A horizontal bar meets the side of an upright post, both of 20 mm slotted profile for M5 nuts, with their outer faces flush. This part joins them from outside. From the crossing of their centrelines, the bar starts at 10 mm and a plastic hanger occupies its outer face from 45.5 mm onward. The post runs on at least 40 mm above and below. The bar is 260 mm long between two such joints and carries a light cover. The worst load is a hand leaning on its middle with 100 N. The rover works outdoors, and takes 80 of these a year.

Flush faces allow a flat tee, laser-cut from 3 mm 5052-H32, tumbled and anodised. Both limbs are 20 mm wide, like the profile. The head is 64 mm tall on the post, and the stem ends 45 mm from the post's centreline, just short of the hanger.

Two 5.5 mm holes sit 20 mm above and below the crossing. Two more lie on the stem at 20 and 35 mm, so the bar can't turn about a single screw.

With its ends held, the bar passes 100 x 260 / 8 = 3.3 N m to each plate. Across the stem's first hole the section modulus is 196 mm³, which gives 17 MPa. The corners are rounded to 2 mm, because hands reach past them.

The model, in build123d:

```python
"""Tee plate."""

from build123d import *

CLEAR = {3: 3.4, 4: 4.5, 5: 5.5, 6: 6.6, 8: 9.0}
SHEET = 3
TEE_SCREWS = [(0, 20), (0, -20), (20, 0), (35, 0)]


def outline(corners, plane=Plane.XY):
    """A polygon of corners (u, v) or (u, v, radius)."""
    area = sum(a[0] * b[1] - b[0] * a[1] for a, b in zip(corners, corners[1:] + corners[:1]))
    with BuildSketch(plane) as sketch:
        Polygon(*[c[:2] for c in (corners if area > 0 else corners[::-1])], align=None)
        for u, v, radius in (c for c in corners if len(c) > 2):
            fillet(sketch.vertices().sort_by_distance((u, v, 0))[0], radius)
    return sketch.sketch


def across_v(half):
    return half + [(c[0], -c[1], *c[2:]) for c in half[::-1] if c[1]]


def punch(points, d, plane=Plane.XY, reach=SHEET + 1):
    """Round holes through a sheet that lies on the plane."""
    with BuildSketch(plane) as holes:
        with Locations(*points):
            Circle(d / 2)
    extrude(holes.sketch, amount=reach, both=True, mode=Mode.SUBTRACT)


with BuildPart() as plate:
    extrude(outline(across_v([(-10, 32, 2), (10, 32, 2), (10, 10, 2), (45, 10, 2)])), amount=SHEET)
    punch(TEE_SCREWS, CLEAR[5])

result = plate.part
```
